Three wires leave a small servo side by side, each 1.2 mm across at 1.22 mm pitch. Where they pass the case, something must seal them, take the pull on the lead and keep them from kinking.

Put the datum where the lead's centre meets the outside of the wall. The wall is 1.5 mm thick. It has a notch 5.2 wide and 2.4 high, centred on the lead and open at the top until another case section closes it.

Inside, a circuit board begins 1.0 mm behind the wall. Outside, stay within 7 mm of the wall, because the mounting ear ends there, and no more than 2.3 mm below the lead's centre, where the underside of the floor is.

Expect splashes, track dust and people who unplug the servo by its lead. We build 30,000 a year, with one in each.

One soft piece can seal, hold and bend, so I mould it in TPE. A side core forms the way for the wires.

The neck is 5.9 x 2.7 before fitting, and the notch squeezes it by 12 %. The way for the wires follows their flat row, with rounds of 1.06 mm that grip each 1.2 mm wire by the same 12 %.

Behind the wall a keeper 7.1 wide overlaps the notch by almost 1 mm on each side, so a pull on the lead bears on the wall as long as the grip holds the wires, which is to be tested. It is 0.8 thick, because the board leaves only 1.0.

Outside, a flange of 7.2 x 3.7 covers the notch. From it a boot 5.1 long tapers from 5.7 x 3.1 to 4.9 x 2.4, so it grows softer toward its tip and spreads the bend. Flange and boot together reach 6.2 mm from the wall.

The part in build123d (millimetres):

```python
"""Strain relief. Along x; the origin is where the lead meets the outside of the wall."""

import math
from build123d import *

LENGTH = 40.8
DRAFT = 0.6
SEAM_LOW = 3.5
EAR_LOW = 16.4
BOARD_ROOM = (37.5, 17.7)  # inside the middle and bottom case, at the lower seam
WIRE = 1.2
WIRE_PITCH = 1.22
NECK_W, NECK_H, KEEPER_W, KEEPER_T = 5.2, 2.4, 7.1, 0.8  # the wall's notch, and the strain relief behind it
SQUEEZE = 0.12  # of the strain relief, in the notch and round the wires
FLANGE_W, FLANGE_H, FLANGE_T, FLANGE_UP = 7.2, 3.7, 1.1, 0.15
BOOT_L, BOOT_ROOT, BOOT_TIP = 5.1, (5.7, 3.1), (4.9, 2.4)
LEAN = math.tan(math.radians(DRAFT))


def inset(z):
    """How far the draft has drawn the case's outside in at this height."""
    return abs(z - EAR_LOW) * LEAN


WALL_X = inset(SEAM_LOW) - LENGTH / 2  # the end wall that the lead passes, and its thickness
END_WALL = -WALL_X - BOARD_ROOM[0] / 2


def lead_way():
    """The way of the flat lead through the strain relief, which grips and seals it."""
    with BuildSketch() as way:
        with GridLocations(WIRE_PITCH, 1, 3, 1):
            Circle(WIRE * (1 - SQUEEZE) / 2)
        Rectangle(2 * WIRE_PITCH, WIRE / 2)
    return way.sketch


with BuildPart() as relief:
    with BuildSketch(Plane.YZ):
        with Locations((0, FLANGE_UP)):
            RectangleRounded(FLANGE_W, FLANGE_H, 0.8)
    extrude(amount=-FLANGE_T)
    fillet(relief.edges().group_by(Axis.X)[0], 0.25)
    with BuildSketch(Plane.YZ.offset(-FLANGE_T)):
        RectangleRounded(*BOOT_ROOT, 0.6)
    with BuildSketch(Plane.YZ.offset(-FLANGE_T - BOOT_L)):
        RectangleRounded(*BOOT_TIP, 0.5)
    loft()
    with BuildSketch(Plane.YZ):
        Rectangle(NECK_W / (1 - SQUEEZE), NECK_H / (1 - SQUEEZE))
    extrude(amount=END_WALL)
    with BuildSketch(Plane.YZ.offset(END_WALL)):
        RectangleRounded(KEEPER_W, NECK_H, 0.4)
    extrude(amount=KEEPER_T)
    extrude(Plane.YZ * lead_way(), FLANGE_T + BOOT_L, both=True, mode=Mode.SUBTRACT)

result = relief.part
```
